When a robot thumb closes, two long links, one on each side, make its tip curl. Datum: the thumb's bend axis; y toward the pad, z toward the tip, thumb half closed.

- Root pin: 2.46 mm, at y 12.3, z 1.2. Tip pin: 2 mm, at y -9.0, z 68.3. The link turns on both.
- Sideways, each link has the room between 5.0 and 6.45 mm from the thumb's middle plane, past a motor 10 mm across.
- From z 39 up, a cover encloses the thumb. Its inner face on the pad's side is at about y 0.6 in the middle, and rounds off to about y -0.5 at 6.35 mm from the middle plane.
- Load: every grip pulls on the links, with 143 N each at worst.
- 1,000 a year.

The pins are 70.4 mm apart. A straight bar 3 mm wide between them would reach y 1.9 at z 39, which is through the cover. So the link is bowed 3 mm toward the thumb's back, and its edge then passes 0.7 mm inside the cover's rounded corner, or about 0.3 mm when the thumb is fully closed.

A bow has its price, as the pull now bends the link. At mid-length, 143 N x 3 mm on a section 3 mm wide and 1.2 mm thick gives 240 MPa, and the plain pull adds 40 MPa. Hard-rolled 301 stainless yields at 750 MPa or more, so 280 MPa is comfortable. The 1.2 mm thickness also fits the 1.45 mm of room beside the motor.

The eyes have radii of 2.3 mm at the root and 1.9 mm at the tip, with holes reamed to 2.5 and 2.05 mm to turn on their pins. The link is flat, so it is laser-cut from strip, and the same piece serves both sides.

The model, in build123d:

```python
"""Thumb coupling link. Origin on the root pin's axis; x toward the tip pin, y toward the thumb's back, z through the thickness."""

import math
from collections import namedtuple
from build123d import *

PIVOT_D = 2.5
PIN_RUN_D = 2.05
EYE_R = 1.9
DRIVE_EYES_R = (2.1, 2.3)
THUMB_LEAN = 16
TIP_PIVOT, TIP_CURL = (-4.8, 69), 35
PUSH_LUG, PULL_LUG, THUMB_ANCHOR = (-10.2, -1.3), (-3, -3), (11.5, 4.5)
PULL_LINK_T, PULL_LINK_W, PULL_LINK_BOW = 1.2, 3, 3  # 143 N on each put 280 MPa into its bow, and 180 N would put 350 MPa
PITCH = {1.6: 0.35, 2: 0.4, 2.5: 0.45, 3: 0.5, 4: 0.7, 8: 1}


def band(circles):
    """An outline that runs anticlockwise round circles (u, v, r); a negative r is a hollow, 0 a sharp corner."""
    circles = [(*c, 0)[:3] for c in circles]
    pairs = list(zip(circles, circles[1:] + circles[:1]))
    outward = [math.atan2(b[1] - a[1], b[0] - a[0]) - math.acos((a[2] - b[2]) / math.dist(a[:2], b[:2])) for a, b in pairs]
    on = lambda c, t: (c[0] + c[2] * math.cos(t), c[1] + c[2] * math.sin(t))
    edges = []
    for (a, b), t, t_next in zip(pairs, outward, outward[1:] + outward[:1]):
        edges.append(Edge.make_line(on(a, t), on(b, t)))
        if b[2]:
            sweep = (t_next - t) % math.tau - math.tau * (b[2] < 0)
            edges.append(Edge.make_three_point_arc(on(b, t), on(b, t + sweep / 2), on(b, t_next)))
    return Face(Wire(edges))


def outline(corners):
    """An outline through corners (u, v), or (u, v, r) where they are rounded."""
    if sum(a[0] * b[1] - b[0] * a[1] for a, b in zip(corners, corners[1:] + corners[:1])) < 0:
        corners = corners[::-1]
    circles = []
    for before, here, after in zip(corners[-1:] + corners[:-1], corners, corners[1:] + corners[:1]):
        r, at = (*here, 0)[2], Vector(*here[:2])
        back, on = (Vector(*before[:2]) - at).normalized(), (Vector(*after[:2]) - at).normalized()
        centre = at + (back + on).normalized() * (r / math.sin(math.acos(back.dot(on)) / 2)) if r else at
        circles.append((centre.X, centre.Y, math.copysign(r, on.cross(back).Z)))
    return band(circles)


def disc(u, v, d):
    return Pos(u, v) * Face(Wire.make_circle(d / 2))


def upright(plan, z0, z1, mode=Mode.ADD):
    extrude(Plane.XY.offset(z0) * plan, z1 - z0, dir=(0, 0, 1), mode=mode)


def spun(corners, at=(0, 0, 0), way=(0, 0, 1)):
    """A round solid from its half section (radius, distance along the axis)."""
    return Plane(at, z_dir=way).location * Solid.revolve(Plane.XZ * outline(corners), 360, Axis.Z)


def turned_by(point, degrees):
    """A point (y, z) after its link has bent toward the palm."""
    c, s = math.cos(math.radians(degrees)), math.sin(math.radians(degrees))
    return (point[0] * c + point[1] * s, point[1] * c - point[0] * s)


def plus(a, b):
    return tuple(p + q for p, q in zip(a, b))


Hole = namedtuple("Hole", "kind at way d depth lead blind", defaults=(0, False))


def make_holes(holes):
    for h in holes:
        r = h.d / 2
        corners = [(0, 0), (r + h.lead, 0), (r, h.lead), (r, h.depth)] if h.lead else [(0, 0), (r, 0), (r, h.depth)]
        if h.kind == "tap" and h.blind:
            core, floor = (h.d - PITCH[h.d]) / 2, h.depth + 2 * PITCH[h.d]
            corners += [(core, h.depth), (core, floor), (0, floor + core * math.tan(math.radians(31)))]
        else:
            corners += [(0, h.depth)]
        add(spun(corners, h.at, h.way), mode=Mode.SUBTRACT)


THUMB_PUSH, THUMB_PULL = (plus(TIP_PIVOT, turned_by(lug, TIP_CURL)) for lug in (PUSH_LUG, PULL_LUG))
THUMB_PULL_FROM = turned_by(THUMB_ANCHOR, THUMB_LEAN)

length = math.dist(THUMB_PULL_FROM, THUMB_PULL)
with BuildPart() as part:
    with BuildSketch():
        SlotArc(Edge.make_three_point_arc((0, 0), (length / 2, PULL_LINK_BOW), (length, 0)), PULL_LINK_W)
    extrude(amount=PULL_LINK_T, dir=(0, 0, 1))
    for x, r in ((0, DRIVE_EYES_R[1]), (length, EYE_R)):
        upright(disc(x, 0, 2 * r), 0, PULL_LINK_T)
    make_holes(Hole("ream", (x, 0, PULL_LINK_T), (0, 0, -1), d, PULL_LINK_T) for x, d in ((0, PIVOT_D), (length, PIN_RUN_D)))

result = part.part
```
